A motor shaft drives its encoder through a cross-shaped floating piece, which lets the two shafts stand slightly off line. Design that piece.

- The two shaft ends are 26 mm across, with 14 mm recesses or bores, and their faces are 3.8 mm apart.
- Each face has two notches opposite each other, 6 and 4 mm wide and 6.5 mm deep. The second shaft's pair is turned by 90°.
- One flank of each notch is straight. The other is straight from 4.5 to 6.5 mm deep, and opens at 30° above that. With Z pointing from the first shaft to the second, the first has its wide notch on +X and both sloping flanks on the +Y side of their notches; the second has its wide notch on +Y and both sloping flanks on the +X side.
- The piece must slide along the notches and leave no backlash at all; some 10 N of side force is enough.
- It must go together at one angle only.
- The shafts move lengthwise by 0.1 to 0.2 mm as they warm, and must not push on each other.
- It turns at 2000 rpm, at up to 100 °C, without oil. 3,000 a year.

Backlash would show directly as an error in position, so each lug springs itself tight. It is a solid block that bears on the straight flank, and beside it, across a 1.2 mm slit, a lip 0.85 mm thick at its tip. The ramp bends the lip by 0.1 mm as it goes in. At PPS-GF40's stiffness that gives about 9 N, little enough to let the lug slide.

PPS with glass fibre softens from about 90 °C, and at 100 °C keeps some two thirds of its stiffness. Each lip then presses with about 6 N, and the two on each shaft with 12 N together. Creep and dry wear will lower that with time; how far must be measured on pieces run at 100 °C before the material is settled. Injection moulding makes lugs and lips in one shot, with half a degree of draft and the parting line at one face of the disc.

The disc is 3 mm thick, so it has 0.4 mm free on each side for the shafts' growth. The lugs are 6.5 mm long and stop short of the notch floors by the same 0.4 mm. Each side has a wide and a narrow lug. The wide one can't enter the narrow notch, so only one angle works.

CAD program (CadQuery, mm):

```python
"""Coupling slider."""

import math
import cadquery as cq

DRAFT = 1
TAIL_D = 14
COUPLING_D = 26
SLIDER_T = 3
SLIDER_GAP = 0.4
JAW_WIDTHS = (6, 4)
JAW_DEEP = 6.5
RAMP_DEEP = 4.5
LUG_FROM, LIP_T, LIP_SLIT, LIP_PRELOAD = 8, 0.85, 1.2, 0.1


def pad(size, radius):
    return cq.Sketch().rect(*size).vertices().fillet(radius)


def slider_lugs():
    """Down from z = 0, each a rigid block and a lip, which is drawn as far into the flank of its notch as it is bent."""
    lean = math.tan(math.radians(DRAFT / 2))
    start, end = LUG_FROM, COUPLING_D / 2 - 0.8
    # looking along -Z, with y reversed
    below = cq.Plane(origin=(0, 0, 0), xDir=(1, 0, 0), normal=(0, 0, -1))
    lugs = cq.Workplane("XY")
    for way, wide in zip((1, -1), JAW_WIDTHS):
        flank, lip = -wide / 2 - SLIDER_GAP * lean, wide / 2 + LIP_PRELOAD + (SLIDER_GAP + RAMP_DEEP) * lean
        for low, high in ((flank, lip - LIP_T - LIP_SLIT), (lip - LIP_T - 2 * JAW_DEEP * lean, lip)):
            lugs.add(
                cq.Workplane(below)
                .pushPoints([(way * (start + end) / 2, -(low + high) / 2)])
                .placeSketch(pad((end - start, high - low), 0.2))
                .extrude(JAW_DEEP, taper=DRAFT / 2)
            )
    return lugs


def tube(inside, outside, length):
    return cq.Workplane("XY").circle(outside / 2).circle(inside / 2).extrude(length)


lugs = slider_lugs()
turned_over = (
    lugs.rotate((0, 0, 0), (1, 0, 0), 180)
    .rotate((0, 0, 0), (0, 0, 1), 90)
    .translate((0, 0, SLIDER_T))
)

slider = tube(TAIL_D - 2, COUPLING_D, SLIDER_T).union(lugs).union(turned_over)

result = slider
```
